Behind a servo motor's winding, one piece must hold the tail bearing, shelter the position sensor and carry the cable connector, sealed to IP54, 10,000 times a year. From its joint with the 132 mm bore of the stator shell, a bearing 52 mm across lies from 13 mm ahead to 2 mm behind, pushed by a 3 mm wave spring and loaded with 730 N; potting fills radii 32.3 to 62 mm up to 3.4 mm ahead; a 16.4 x 9.4 mm socket at (33.2, 19.2) reaches 13 mm behind; and the 48 mm sensor, with M3 screws at x = ±35 mm, stands on a floor 9 mm behind and reaches to 41 mm. M5 tie screws pass at (±63, ±39), the connector's 28 mm square base lies 70.8 mm above the axis and 21 mm behind with M3 screws on a 22.6 mm square, and a cover with a 94 mm spigot takes M4 screws at (±41.5, ±45), 46.5 mm behind. A 3 mm dowel at (-56.5, 43.3) stands 4 mm out of the shell's joint face, the shaft's 20 mm nose ends 10 mm behind, an M4 screw at (-30, 22) on the sensor's floor earths the housing, and a 20 mm sleeve, 6 mm long, guards the leads under the connector.

So many seats, rooms and bosses in one piece suit die casting. A380 is cast through a disc gate in the bore, with a slide for the connector's pad, and only seats, joints and holes are machined.

A 4 mm web divides the piece. Ahead of it, the hub fits inside the potting's 32.3 mm radius and holds the bearing in a sliding seat; an O-ring groove there keeps the outer ring from creeping. Behind it is the sensor's room, bored to 94 mm only over the last 7 mm, where the cover seals.

A window with 1.3 mm of play lets the socket through, so once its plug is pulled, no lead ties the housing to the winding. The tie screws sit on lobes only 8 mm long, which keeps them short. Cored ducts and corner pockets lighten the thick places, and the connector's leads pass down through one of the ducts.

The part in CadQuery (millimetres):

```python
"""Rear housing. z = 0 is the joint face; z points ahead, to the winding, and y up."""

import cadquery as cq
from math import cos, radians, sin, sqrt, tan

HALF = 70  # half the frame; also the height of the shaft
TOP_FLAT, TOP_R = 44.3, 5  # half width of the top and bottom flats, and their edge radius
SIDE_FLAT = 28  # half height of the side flats
FLANK = 15  # lean of the flanks of the corner recesses
NOTCH_Y, NOTCH_R = 49.6, 2  # root of the corner recess
LOBE_Y, LOBE_LEAN, LOBE_R = 45, 10, 3  # the lobes that hold the tie screws
WING_R = 2.5  # edges of the side wings of rear housing and cover
TIE_X = 63
TIE_Y = 39
TIE_HOLE = 5.5
DOWEL_X = 56.5
DOWEL_Y = 43.3
DOWEL_SLIP = 3.2
DOWEL_DEPTH = 5.5
REAR_DOWEL = (-DOWEL_X, DOWEL_Y)
STOCK = 0.5  # left on cast faces for machining
DRAFT, CORE_DRAFT, CAST_WALL, FLOOR_R = 1, 2, 3, 0.6
RIB_T = 3
SPIGOT_L, SPIGOT_WALL, SPIGOT_PLAY = 6.5, 3, 0.06
GROOVE_W = 2
GROOVE_DEPTH = 1.15
GROOVE_LAND = 2
LEAD_IN = 0.6
STATOR_D = 132
REAR_L, REAR_LOBE_L, REAR_BAND_L = 46.5, 8, 42.5
ARCH_TOP, ARCH_R, ARCH_BLEND, CAST_EDGE = 57, 150, 2.5, 1.2  # the arched top and bottom of the cover's seat; cast edges
LOBE_BLEND = 1.5  # where the screws' seats run into the flanks and wings
REAR_WEB_Z, REAR_FLOOR_Z = -5, -9
REAR_HUB_D, REAR_HUB_Z, REAR_PASS_D = 61, 14, 27
ROOM_D, ROOM_SEAT_L = 94, 7  # the encoder's room
DUCT_SPAN, DUCT_Z, DEEP_DRAFT, WING_POCKET_Z = 35, -39, 1.6, -8  # the cored ducts and pockets
REAR_RIB_Z, REAR_RIBS, BOSS_Z, BOSS_D = -2.5, (-36, 144, 216), -1, 7.5
WINDOW_PLAY = 1.3  # round the winding's socket, where it passes the web into the encoder's room
CORNER_POCKET = [(8.5, 67.4, 1.9), (42.3, 67.4, 2.5), (47.6, 47.2, 2), (35, 59.3, 35)]
BOSS_POCKET, BOSS_POCKET_Z = [(26, 43, 2), (45.5, 43, 2), (33.5, 53, 2), (26, 53, 2)], -34  # under the cover's screws
PAD_Z, PAD_W, PAD_TOP = -21, 28, 70.8  # the connector's seat
LEAD_HOLE_D, LEAD_HOLE_Y = 18, 40  # down through the duct into the encoder's room
SLEEVE_D = 20
SLEEVE_SEAT_L = 6.2
EARTH_AT = (-30, 22)
COVER_X = 41.5
COVER_Y = 45
COVER_TAP = 9.2
COVER_DRILL = 10.4
REAR_BEARING = (25, 52, 15, 33.6)
CREEP_GROOVE_Z, CREEP_GROOVE_DEPTH = 4.5, 1.3  # in the rear hub: a greased O-ring, squeezed 13%, keeps the 6205 from creeping and lets it slide
RING_TURN = 60  # brings the socket beside the encoder
SOCKET_R = 38.3
SOCKET = (16.4, 9.4, 21.4)
MOUNT_X = 35
BASE_HOLES = 22.6
BASE_TAP, BASE_DRILL = 6.8, 7.6  # M3


def polar(r, angle):
    """A point at an angle from the top, turning counterclockwise."""
    return -r * sin(radians(angle)), r * cos(radians(angle))


def four(x, y):
    return [(x, y), (-x, y), (-x, -y), (x, -y)]


def outline(corners):
    """A flat face through corners (x, y) or (x, y, radius)."""
    face = cq.Face.makeFromWires(cq.Wire.makePolygon([cq.Vector(*c[:2]) for c in corners], close=True))
    for x, y, *radius in corners:
        if radius and radius[0]:
            corner = min(face.Vertices(), key=lambda v: (v.Center() - cq.Vector(x, y)).Length)
            face = face.fillet2D(radius[0], [corner])
    return face


def rounded(wire, r):
    """A flat face with all its corners rounded."""
    face = cq.Face.makeFromWires(wire)
    return face.fillet2D(r, face.Vertices())


def turned(corners, angle=360):
    """A half section (radius, z), revolved about z."""
    return (cq.Workplane(obj=outline(corners)).rotate((0, 0, 0), (1, 0, 0), 90)
            .revolve(angle, (0, 0, 0), (0, 0, 1)))


def lean(length, angle):
    return length * tan(radians(angle))


def mirrored(quarter):
    """All corners of a shape that is symmetric both ways, from those of its first quarter."""
    half = [*quarter, *[(x, -y, r) for x, y, r in quarter[::-1]]]
    return [*half, *[(-x, y, r) for x, y, r in half[::-1]]]


def flank_x(y):
    return TOP_FLAT + lean(HALF - y, FLANK)


BODY = mirrored([(TOP_FLAT, HALF, TOP_R), (flank_x(NOTCH_Y), NOTCH_Y, NOTCH_R),
                 (HALF - lean(LOBE_Y - SIDE_FLAT, LOBE_LEAN), LOBE_Y, LOBE_R), (HALF, SIDE_FLAT, 0)])
CROSS = mirrored([(TOP_FLAT, HALF, TOP_R), (flank_x(SIDE_FLAT), SIDE_FLAT, NOTCH_R), (HALF, SIDE_FLAT, WING_R)])


def groove_at(length):
    """How far the O-ring's groove starts from the joint face, on a spigot of that length."""
    return length - GROOVE_LAND - GROOVE_W


def spigot_cut(d, length, reach):
    """What the lathe takes off round a spigot that rises from z = 0: joint face, seat, O-ring groove and lead-in."""
    r, root = (d - SPIGOT_PLAY) / 2, d / 2 - GROOVE_DEPTH
    groove = groove_at(length)
    return turned([(reach, 0), (r, 0), (r, groove), (root, groove), (root, groove + GROOVE_W), (r, groove + GROOVE_W),
                   (r, length - LEAD_IN), (r - LEAD_IN, length), (r - 8, length), (r - 8, length + 1), (reach, length + 1)])


def drilled(d, depth, tap=0, tap_depth=0):
    """A blind hole that goes down from z = 0 and ends in the drill's point; a thread is plain."""
    mouth = [(tap / 2, 0), (tap / 2, -tap_depth), (d / 2, -tap_depth)] if tap else [(d / 2, 0)]
    return turned([(0, 0), *mouth, (d / 2, -depth), (0, -depth - lean(d / 2, 20))]).val()


def drafted(face, way, draft):
    """A flat face, extruded along a vector with draft."""
    way = cq.Vector(way)
    start = face.outerWire()
    end = start.offset2D(-lean(way.Length, draft), "intersection")[0].moved(cq.Location(way))
    return cq.Workplane(obj=cq.Solid.makeLoft([start, end]))


def sunk(face, z, floor, draft):
    """The core of a cast pocket: a face at z, extruded down to floor with draft, and rounded there."""
    block = drafted(face.moved(cq.Location((0, 0, z))), (0, 0, floor - z), draft)
    return block.faces("<Z").edges().fillet(FLOOR_R)


def pockets(corners, z, floor, draft):
    """The same pocket in all four quarters."""
    return sunk(outline(corners), z, floor, draft).mirror("YZ", union=True).mirror("XZ", union=True)


def rib(inner, outer, top, floor, turn):
    """A radial rib with draft that stands on a floor."""
    return (cq.Workplane(origin=(0, 0, floor - 1)).center((inner + outer) / 2, 0).rect(outer - inner, RIB_T + 1)
            .extrude(top - floor + 1, taper=CORE_DRAFT).rotate((0, 0, 0), (0, 0, 1), turn))


def cover_outline():
    """The rear housing's end, arched at top and bottom."""
    face = outline(CROSS)
    for side in (1, -1):
        centre = cq.Vector(0, side * (ARCH_TOP + lean(REAR_L, DRAFT) - ARCH_R), 0)
        face = face.intersect(cq.Face.makeFromWires(cq.Wire.makeCircle(ARCH_R, centre, cq.Vector(0, 0, 1))))
    face = face.clean().Faces()[0]
    return face.fillet2D(NOTCH_R, [v for v in face.Vertices() if abs(v.Center().y) > COVER_Y])


def drafted_block(corners, length):
    return drafted(outline(corners), (0, 0, -length), DRAFT).faces("<Z").edges().fillet(CAST_EDGE)


def arch_blends():
    """The hollow blends between the arches and the ends of the top and bottom bands."""
    centre, z = ARCH_TOP - ARCH_R, -REAR_BAND_L
    r = ARCH_R + lean(REAR_L - REAR_BAND_L, DRAFT)
    blend = turned([(r - 1, z + 1), (r + ARCH_BLEND + 0.1, z + 1), (r + ARCH_BLEND + 0.1, z), (r - 0.02, z, ARCH_BLEND),
                    (r - 0.1, z - ARCH_BLEND - 0.1), (r - 1, z - ARCH_BLEND - 0.1)], 180).translate((0, centre, 0))
    blend = blend.intersect(cq.Workplane(origin=(0, 0, z)).box(2 * (flank_x(ARCH_TOP) - 2.5), 2 * HALF, 10))
    return blend.mirror("XZ", union=True)


def lobe_blends():
    """The hollow blends at the feet of flanks and wings, on the seats of the tie screws."""
    inset, z = lean(REAR_LOBE_L, DRAFT), -REAR_LOBE_L
    cove = outline([(-1, z + 1), (LOBE_BLEND + 0.1, z + 1), (LOBE_BLEND + 0.1, z + 0.02), (-0.02, z + 0.02, LOBE_BLEND), (-0.1, z - LOBE_BLEND - 0.1), (-1, z - LOBE_BLEND - 0.1)])
    root = cq.Vector(flank_x(SIDE_FLAT) - inset, SIDE_FLAT - inset, 0)
    flank = (cq.Vector(flank_x(LOBE_Y) - inset, LOBE_Y - inset, 0) - root).normalized()
    on_flank = cq.Plane(root, cq.Vector(flank.y, -flank.x, 0), flank * -1)
    on_wing = cq.Plane(root, cq.Vector(0, 1, 0), cq.Vector(1, 0, 0))
    blend = cq.Workplane(on_flank).add(cove.moved(cq.Location(on_flank))).extrude(-(NOTCH_Y - SIDE_FLAT - NOTCH_R))
    blend = blend.union(cq.Workplane(on_wing).add(cove.moved(cq.Location(on_wing))).extrude(HALF - WING_R - root.x))
    return blend.mirror("YZ", union=True).mirror("XZ", union=True)


def rear_front_core():
    """What the die's front half forms in the rear housing: the room behind the winding, two ducts, four corner pockets, the bearing bore and the socket's window."""
    inside, bore, top = STATOR_D / 2 - SPIGOT_WALL, REAR_BEARING[1] / 2, REAR_HUB_Z + 2
    depth = top - REAR_WEB_Z
    core = turned([(REAR_HUB_D / 2, top), (REAR_HUB_D / 2 + lean(depth, CORE_DRAFT), REAR_WEB_Z, 1.5),
                   (inside + 0.8 - lean(depth, CORE_DRAFT), REAR_WEB_Z, 1), (inside + 0.8, top)])
    near, far = ROOM_D / 2 + CAST_WALL - 1.5, inside + 0.1
    duct = (cq.Workplane().moveTo(*polar(far, -DUCT_SPAN)).threePointArc((0, far), polar(far, DUCT_SPAN))
            .lineTo(*polar(near, DUCT_SPAN)).threePointArc((0, near), polar(near, -DUCT_SPAN)).close())
    core = core.union(sunk(rounded(duct.val(), 2.5), REAR_WEB_Z + 2, DUCT_Z, DEEP_DRAFT).mirror("XZ", union=True))
    core = core.union(pockets(BOSS_POCKET, REAR_WEB_Z + 2, BOSS_POCKET_Z, DEEP_DRAFT))
    for turn in REAR_RIBS:
        core = core.cut(rib(REAR_HUB_D / 2 - 1, inside + 2, REAR_RIB_Z, REAR_WEB_Z, turn))
    window = outline([(x, y, 4) for x, y in four(SOCKET[0] / 2 + WINDOW_PLAY, SOCKET[1] / 2 + WINDOW_PLAY)])
    window = window.moved(cq.Location((*polar(SOCKET_R, -RING_TURN), REAR_FLOOR_Z - STOCK - 1), (0, 0, 1), -RING_TURN))
    core = core.union(drafted(window, (0, 0, REAR_WEB_Z - REAR_FLOOR_Z + 3), -3))
    boss = cq.Solid.makeCone(BOSS_D / 2 + 0.3, BOSS_D / 2, BOSS_Z - REAR_WEB_Z + 1)
    core = (core.copyWorkplane(cq.Workplane(origin=(0, 0, REAR_WEB_Z - 1)))
            .pushPoints([EARTH_AT, (MOUNT_X, 0), (-MOUNT_X, 0)]).cutEach(lambda loc: boss.moved(loc), True))
    core = core.union(turned([(0, top), (bore - 0.25, top), (bore - 1.05, REAR_WEB_Z + STOCK, 1), (REAR_PASS_D / 2 - 0.3, REAR_WEB_Z + STOCK),
                              (REAR_PASS_D / 2 - 0.7, REAR_FLOOR_Z - STOCK), (0, REAR_FLOOR_Z - STOCK)]))
    return core.union(pockets(CORNER_POCKET, STOCK, DUCT_Z, DEEP_DRAFT))


def lead_core():
    """The slide's pin, which cores the way from the connector's pad into the duct."""
    start, way = cq.Vector(0, PAD_TOP + 1, PAD_Z), cq.Vector(0, -1, 0)
    seat = cq.Solid.makeCone(SLEEVE_D / 2 - 0.3, SLEEVE_D / 2 - 0.75, SLEEVE_SEAT_L + 1 - STOCK, start, way)
    pin = cq.Solid.makeCone(LEAD_HOLE_D / 2 - 0.1, LEAD_HOLE_D / 2 - 0.95, 14, start, way)
    return cq.Workplane(obj=seat).union(cq.Workplane(obj=pin))


def rear_casting():
    end, tip = -REAR_L - STOCK, SPIGOT_L + STOCK
    casting = drafted(cover_outline(), (0, 0, end), DRAFT)
    casting = casting.union(drafted_block(CROSS, REAR_BAND_L).add(drafted_block(BODY, REAR_LOBE_L))
                            .add(arch_blends()).add(lobe_blends()))
    casting = casting.union(cq.Workplane(obj=outline(BODY)).extrude(STOCK))
    # spigot and hub
    casting = casting.union(turned([(0, 0), (STATOR_D / 2 + 0.7, 0), (STATOR_D / 2 + 0.3, tip), (STATOR_D / 2 - 10, tip),
                                    (STATOR_D / 2 - 10, REAR_HUB_Z + STOCK), (0, REAR_HUB_Z + STOCK)]))
    # connector pad
    pad = outline([(x, y, 3) for x, y in four(PAD_W / 2 + 0.2, PAD_W / 2 + 0.2)])
    pad = pad.moved(cq.Location((0, HALF - 3, PAD_Z), (1, 0, 0), 90))
    casting = casting.union(drafted(pad, (0, PAD_TOP + STOCK + 3 - HALF, 0), 3))
    casting = casting.cut(rear_front_core()).cut(lead_core())
    # the encoder's room, and a pocket in each wing that the cover hides
    floor = REAR_FLOOR_Z - STOCK
    casting = casting.cut(turned([(0, floor), (ROOM_D / 2 - 0.3 - lean(floor - end, CORE_DRAFT), floor, 2), (ROOM_D / 2 - 0.3, end), (0, end)]))
    inset, r, top = CAST_WALL + 0.5, ROOM_D / 2 + CAST_WALL - 0.5, COVER_Y - 4
    upper = [(sqrt(r**2 - top**2), top), (flank_x(top) - inset, top),
             (flank_x(SIDE_FLAT - inset) - inset, SIDE_FLAT - inset), (HALF - inset, SIDE_FLAT - inset)]
    wing = (cq.Workplane().polyline([*upper, *[(x, -y) for x, y in upper[::-1]]])
            .threePointArc((r, 0), upper[0]).close())
    pocket = sunk(rounded(wing.val(), 2), -end, -WING_POCKET_Z, DEEP_DRAFT).rotate((0, 0, 0), (1, 0, 0), 180)
    casting = casting.cut(pocket.mirror("YZ", union=True))
    pin = cq.Solid.makeCone(1.55, 1.25, 9)
    return (casting.copyWorkplane(cq.Workplane(origin=(0, 0, end)))
            .pushPoints(four(COVER_X, COVER_Y)).cutEach(lambda loc: pin.moved(loc), True))


bore, room = REAR_BEARING[1] / 2, ROOM_D / 2
housing = rear_casting().cut(spigot_cut(STATOR_D, SPIGOT_L, 100))
# H7 seat in which the 6205 floats
housing = housing.cut(turned([(0, REAR_FLOOR_Z - 1), (REAR_PASS_D / 2, REAR_FLOOR_Z - 1), (REAR_PASS_D / 2, REAR_WEB_Z), (bore, REAR_WEB_Z),
                              (bore, REAR_HUB_Z - LEAD_IN), (bore + LEAD_IN, REAR_HUB_Z),
                              (40, REAR_HUB_Z), (40, REAR_HUB_Z + 2), (0, REAR_HUB_Z + 2)]))
housing = housing.cut(cq.Workplane(origin=(0, 0, CREEP_GROOVE_Z)).circle(bore + CREEP_GROOVE_DEPTH).extrude(GROOVE_W))
# the encoder's floor, and the cover's face and seat
housing = housing.cut(turned([(0, REAR_FLOOR_Z), (room - 4, REAR_FLOOR_Z), (room - 4, ROOM_SEAT_L - REAR_L), (room, ROOM_SEAT_L - REAR_L),
                              (room, 2 * LEAD_IN - REAR_L), (room + LEAD_IN, -REAR_L), (100, -REAR_L), (100, -REAR_L - 2), (0, -REAR_L - 2)]))
dowel_hole = drilled(DOWEL_SLIP, DOWEL_DEPTH)
housing = (housing.copyWorkplane(cq.Workplane("XY"))
           .pushPoints(four(TIE_X, TIE_Y)).hole(TIE_HOLE, REAR_LOBE_L + 0.1)
           .pushPoints([REAR_DOWEL]).cutEach(lambda loc: dowel_hole.moved(loc), True))
cover_thread = drilled(3.3, COVER_DRILL, 4, COVER_TAP)
housing = (housing.copyWorkplane(cq.Workplane(cq.Plane((0, 0, -REAR_L), (1, 0, 0), (0, 0, -1))))
           .pushPoints(four(COVER_X, COVER_Y)).cutEach(lambda loc: cover_thread.moved(loc), True))
housing = (housing.copyWorkplane(cq.Workplane(origin=(0, 0, BOSS_Z)))
           .pushPoints([(MOUNT_X, 0), (-MOUNT_X, 0)]).hole(3)
           .pushPoints([EARTH_AT]).hole(4))
# connector seat, the way for the leads, and four M3 threads
seat = cq.Plane((0, PAD_TOP, PAD_Z), (1, 0, 0), (0, 1, 0))
base_thread = drilled(2.5, BASE_DRILL, 3, BASE_TAP)
housing = housing.cut(cq.Workplane(seat).box(PAD_W + 4, PAD_W + 4, 2, centered=(True, True, False)))
housing = (housing.copyWorkplane(cq.Workplane(seat))
           .pushPoints([(0, 0)]).cboreHole(LEAD_HOLE_D, SLEEVE_D, SLEEVE_SEAT_L, PAD_TOP - LEAD_HOLE_Y)
           .pushPoints(four(BASE_HOLES / 2, BASE_HOLES / 2)).cutEach(lambda loc: base_thread.moved(loc), True))

result = housing
```
